- Service door in the steel canopy of an outdoor generator set. It keeps rain out and noise in, and is swung by hand.
- Datum: middle of its opening, on the canopy's outer face. The opening is 540 wide and 780 high.
- Hinges: upright pin 268.5 to the left and 7 in front. Their M6 screws sit 241.5 to the left, at 222 and 286 both above and below. Swing 175 degrees.
- Latch: a cup 108 x 78 with corners R8 enters from the front, 188 to the right at mid-height. Its four M5 studs stand at 80 x 94.
- Seal: sponge 16 thick on a seat 37 behind the datum, to be squeezed by about 4. It lies 248 to 266 out at the sides, and 368 to 390 out above and below.
- Sound-absorbing pads 20 thick and 500 wide go on the inside.
- 1,200 a year.

The seal sets the depth. Its seat is 37 back and 12 of sponge should remain, so the door is 25 deep.

I make it from 1.9 DC01 sheet, laser-cut, folded, welded at the corners and powder coated. At 1,200 a year, that avoids a press tool.

- **Outline:** 534 x 774 leaves 3 all round.
- **Side flanges:** they end in lips turned in by 16. The lips lie 251 to 267 out, so they press on 15 of the seal's 18 width. Between them 502 stays open, and the 500 pads go in flat.
- **Top and bottom flanges:** these have no lips. Their edges lie 385 to 387 out and press into the sponge directly.
- **Corners:** each flange stops 3.9 short, so that neighbouring bends don't run into each other. Left open, each corner has a slot 2.8 wide, from the skin back to the sponge, and rain and noise get past the seal through it. So all four corners are welded shut over the full depth of 25 and ground flush before coating. The slot is wider than the sheet is thick, so a 3.2 filler rod is laid in it first: it rests on the flanges' edges and can't drop through.
- **Latch:** the cut-out is 109 x 79, which gives the cup 0.5 a side. It ends 8.5 before the lip.
- **Holes:** 5.5 for the latch's studs and 6.6 for the hinges' screws.

The model, in OpenSCAD:

```openscad
// Door.

$fn = 96;
eps = 0.01;

SKIN = 1.9;
SKIN_R = 2;
BEND = SKIN + SKIN_R;
CLEAR_M5 = 5.5;
CLEAR_M6 = 6.6;
SILL_TOP = 290;
EAVES = 1070;
OPENING = 540;
DOOR_GAP = 3;
DOOR_DEPTH = 25;
DOOR_RETURN = 16;
DOOR_W = OPENING - 2 * DOOR_GAP;
DOOR_H = EAVES - SILL_TOP - 2 * DOOR_GAP;
HINGE_U = -(DOOR_W + DOOR_GAP) / 2;  // u: along the door from its middle toward the latch
HINGE_V = [-254, 254];
LEAF_SCREW = [27, 32];
HINGE_SCREWS_V = [for (v = HINGE_V, k = [-1, 1]) v + k * LEAF_SCREW[1]];
LATCH_U = 188;
LATCH_CUP = [108, 78, 26];
LATCH_STUDS = [80, 94];

function corners(width, height, at = [0, 0]) =
    [for (i = [-1, 1], k = [-1, 1]) [at[0] + i * width / 2, at[1] + k * height / 2]];

// A rounded rectangle, centred in x and standing on y = 0.
module rounded(width, height, r) {
    translate([-width / 2, 0])
        offset(r = r) offset(delta = -r)
            square([width, height]);
}

// Holes through the skin.
module holes(points, d) {
    for (p = points)
        translate([p[0], p[1], -eps])
            cylinder(d = d, h = SKIN + 2 * eps);
}

// Section of a bent sheet with two upright edges.
module trough(width, depth) {
    difference() {
        rounded(width, 2 * depth, BEND);
        translate([0, SKIN])
            rounded(width - 2 * SKIN, 2 * depth, SKIN_R);
        translate([-width / 2 - 1, depth])
            square([width + 2, 2 * depth]);
    }
}

// A trough whose edges turn inward by lip.
module lipped(width, depth, lip) {
    difference() {
        rounded(width, depth, BEND);
        translate([0, SKIN])
            rounded(width - 2 * SKIN, depth - 2 * SKIN, SKIN_R);
        translate([lip - width / 2, depth / 2])
            square([width - 2 * lip, depth]);
    }
}

difference() {
    union() {
        rotate([90, 0, 0])
            linear_extrude(height = DOOR_H - 2 * BEND, center = true)
                lipped(DOOR_W, DOOR_DEPTH, DOOR_RETURN);
        rotate([90, 0, 90])
            linear_extrude(height = DOOR_W - 2 * BEND, center = true)
                trough(DOOR_H, DOOR_DEPTH);
        // The welds that close the corners, ground flush with the flanges and their bends.
        intersection() {
            rotate([90, 0, 0])
                linear_extrude(height = DOOR_H + 2, center = true)
                    rounded(DOOR_W, 2 * DOOR_DEPTH, BEND);
            rotate([90, 0, 90])
                linear_extrude(height = DOOR_W + 2, center = true)
                    rounded(DOOR_H, 2 * DOOR_DEPTH, BEND);
            for (p = corners(DOOR_W, DOOR_H))
                translate([p[0], p[1], DOOR_DEPTH / 2])
                    cube([2 * (BEND + eps), 2 * (BEND + eps), DOOR_DEPTH], center = true);
        }
    }
    translate([LATCH_U, -(LATCH_CUP[1] + 1) / 2, -eps])
        linear_extrude(height = SKIN + 2 * eps)
            rounded(LATCH_CUP[0] + 1, LATCH_CUP[1] + 1, 8);
    holes(corners(LATCH_STUDS[0], LATCH_STUDS[1], [LATCH_U, 0]), CLEAR_M5);
    holes([for (v = HINGE_SCREWS_V) [HINGE_U + LEAF_SCREW[0], v]], CLEAR_M6);
}
```
